Background: a gripper's three silicone fingers are trapped by their roots under an air manifold, and this piece traps them. Datum: the manifold's flat lower face.
- Finger necks at 90°, 210° and 330° taper from 28 mm wide at 14.5 mm from the axis to 22 mm wide at 27 mm, with R5 back corners. They need side support for 9.5 mm below the datum.
- Round each neck's top runs a flange 2.5 mm wide and 2.5 thick, with a 0.7 mm sealing bead above the datum. Squeeze flange and bead by 20 to 25% of their joint height, whatever the screw torque.
- The fingers' pleats stick out behind their necks, so the fingers can enter only from above, through the middle. A separate clamp later fills the middle and holds the necks' fronts.
- M3 screws arrive from above at 34.5 mm radius over the fingers and 27 mm between them, 4 mm past the datum.
- The manifold has 3.1 mm dowel holes, 3.8 deep, at 25.5 mm radius, at 20° and 160°.
- Each finger bends with 0.15 N m. Yearly need: 500.

The squeeze must not depend on the screws, so the ring closes metal to metal on the manifold. A pocket 2.5 mm deep just holds the flange, so the two are squeezed by the bead's height: 0.7 / 3.2 = 22%. The pocket leaves 0.5 mm behind and beside each flange, to take the silicone that the bead displaces.

The three windows run together in the middle. A finger goes down there and slides outward, so its pleats never have to be forced through a closed hole.

The ring is 6 mm thick where the screws thread in. A 3.5 mm step below it follows the necks and gives them their 9.5 mm of support without a thick plate everywhere. The windows clear the necks by 0.15 mm.

I mill it from 6061-T6, with pocket, opening and holes in one set-up so that they agree. Two 3 mm dowels are pressed 5 mm deep and place the ring before the screws go in.

CAD program (CadQuery, mm):

```python
"""Clamp ring."""

from math import cos, radians, sin
import cadquery as cq

EDGE = 0.3  # edge break
M3 = 3
FINGER_ANGLES = (90, 210, 330)
FACE_ANGLES = (270, 30, 150)  # the manifold's faces, each opposite a finger
PIN_PRESS_D = 2.98
LEAF_BACK, LEAF_HALF, LEAF_CORNER = 31.5, 21, 13
LOBE_R, LOBE_BLEND = 4, 4
INNER_SCREW_R, OUTER_SCREW_R = 27, 34.5
DOWEL_R = 25.5
DOWEL_DEPTH = 5
DOWEL_TURN = 10  # degrees beside an inner clamp screw, where the ring's land is wide enough for a press fit
RING_H, STEP_H = 6, 3.5
STEP_BACK, STEP_HALF, STEP_CORNER, STEP_BLEND = 29.5, 18.5, 11, 4
POCKET_DEPTH, ROOT_PLAY = 2.5, 0.15
RIM_ROOM = 0.5  # round each root flange, for the silicone that the squeezed bead displaces
POCKET_BLEND = 5
GRIP_X = 14.5
ROOT_HALF = 14
NECK_DEPTH, NECK_BACK_HALF, NECK_CORNERS = 12.5, 11, (1, 5)
NECK_L = RING_H + STEP_H
NECK_SIDE = [(GRIP_X, ROOT_HALF), (GRIP_X + NECK_DEPTH, NECK_BACK_HALF)]
RIM_W = 2.5


def polar(r, angle, z=0):
    return (r * cos(radians(angle)), r * sin(radians(angle)), z)


CLAMP_SCREWS = [polar(OUTER_SCREW_R, a) for a in FINGER_ANGLES] + [polar(INNER_SCREW_R, a) for a in FACE_ANGLES]
DOWELS = [polar(DOWEL_R, FACE_ANGLES[1] - DOWEL_TURN), polar(DOWEL_R, FACE_ANGLES[2] + DOWEL_TURN)]


def trefoil(back, half, corner, blend, lobes=()):
    """A round-cornered leaf for each finger, with lobes for the screws and blended hollows."""
    leaf = cq.Sketch().push([(back / 2, 0)]).rect(back, 2 * half).reset().vertices().fillet(corner).reset()
    outline = cq.Sketch()
    for angle in FINGER_ANGLES:
        outline = outline.face(leaf, angle=angle)
    for spot in lobes:
        outline = outline.push([spot]).circle(LOBE_R)
    wire = outline.reset().clean().wires().val()
    return cq.Workplane("XY", obj=wire).toPending().offset2D(blend).offset2D(-blend)


def three_windows(hollows=()):
    """An outline round the three necks, with any further corner (its radius) between each two."""
    side = [(x, -y) for x, y in NECK_SIDE] + NECK_SIDE[::-1]
    points = []
    for angle in FINGER_ANGLES:
        points += [cq.Vector(*polar(x, angle)) + cq.Vector(*polar(y, angle + 90)) for x, y in side]
        points += [cq.Vector(*polar(r, angle + 60)) for r in hollows]
    wire = cq.Wire.makePolygon(points, close=True)
    back_corners = [v for v in wire.Vertices() if v.Center().Length > GRIP_X + NECK_DEPTH]
    return cq.Workplane("XY", obj=wire.fillet(NECK_CORNERS[1], back_corners)).toPending()


def window_outline():
    """The clamp ring's opening: the back and sides of each finger's neck, and the middle between them."""
    return three_windows().offset2D(ROOT_PLAY)


def pocket_outline():
    """The room for the three root flanges, open toward the middle."""
    outline = three_windows([ROOT_HALF / sin(radians(60))])
    return outline.offset2D(RIM_W + RIM_ROOM + POCKET_BLEND).offset2D(-POCKET_BLEND)


flange = trefoil(LEAF_BACK, LEAF_HALF, LEAF_CORNER, LOBE_BLEND, CLAMP_SCREWS).extrude(-RING_H)
step = trefoil(STEP_BACK, STEP_HALF, STEP_CORNER, STEP_BLEND).extrude(-RING_H - STEP_H)
ring = (
    flange.union(step)
    .cut(pocket_outline().extrude(-POCKET_DEPTH))
    .cut(window_outline().extrude(-NECK_L))
)

# bottom, ledge and top
rims = ring.faces("|Z").filter(lambda f: abs(f.Center().z + RING_H) > 0.01)
ring = ring.newObject([edge for face in rims.vals() for edge in face.innerWires()[0].Edges()]).chamfer(EDGE)

result = (
    ring.pushPoints(CLAMP_SCREWS)
    .hole(M3)
    .pushPoints(DOWELS)
    .cskHole(PIN_PRESS_D, PIN_PRESS_D + 2 * EDGE, 90, DOWEL_DEPTH)
)
```
